An 18 mm torch cable runs through the inside of a robot's forearm, past two small motors and their belts. It carries 350 A and wire, and it twists and slides as the wrist moves. We need something that walls it off from the drives along that stretch.

Two rubber seals already sit in the forearm, in line with each other, with round holes of 24.6 mm. Measured along their common line from a datum in the front opening, the front seal runs from 7 mm behind to 5 mm ahead, and the rear one from 168 to 180 mm behind. The part should be held by these seals alone and go in from the front.

A chafed cable must not find a path to the arm's metal. There is no load beyond the cable's own rubbing. The seals keep dust out. We build 400 robots a year, with one per robot.

A straight length of plastic tube is all this needs. I choose acetal: the cable slides and twists on it with little friction, and it insulates if the sheath wears through.

The outside is 25 mm, so the rubber holes of 24.6 mm are stretched by 0.4 mm and grip it without any fastener. The bore is 22 mm, which leaves 4 mm over the cable for it to twist and move. The wall between is 1.5 mm, enough for a tube that only keeps things apart.

The length is 190 mm, from 184 mm behind the datum to 6 mm ahead. The tube therefore stands 4 mm out of the rear seal and 1 mm out of the front one, and both grip it over their full width.

It is sawn from bought tube, and the mouths of its bore are then rounded with a form cutter. There are no shoulders, so it pushes straight in from the front and comes out the same way.

Left as sawn, the bore would end in a square edge at each mouth, and the cable would chafe its sheath there as it slides and bends. Both mouths of the bore are therefore rounded to a radius of 1 mm, which leaves 0.5 mm of the 1.5 mm wall flat at the end.

The part in build123d (millimetres):

```python
"""Torch guide."""

from build123d import *

GUIDE_D = 25
GUIDE_BORE = 22
GUIDE_RUN = (-184, 6)
GUIDE_MOUTH = 1  # radius at both ends of the bore, where the cable slides and bends


def turned(points, plane=Plane.XY):
    """A solid of revolution about the plane's normal, from points (radius, height) or (radius, height, fillet)."""
    face = Face(Wire.make_polygon([(r, 0, z) for r, z, *_ in points]))
    for r, z, radius in (p for p in points if len(p) == 3):
        face = face.fillet_2d(radius, [face.vertices().sort_by_distance((r, 0, z))[0]])
    return plane * Solid.revolve(face, 360, Axis.Z)


def tube(bore, d, low, high, mouth, plane=Plane.XY):
    """A tube whose bore is rounded at both mouths."""
    return turned([(bore / 2, low, mouth), (d / 2, low), (d / 2, high), (bore / 2, high, mouth)], plane)


with BuildPart() as guide:
    add(tube(GUIDE_BORE, GUIDE_D, *GUIDE_RUN, GUIDE_MOUTH))

result = guide.part
```
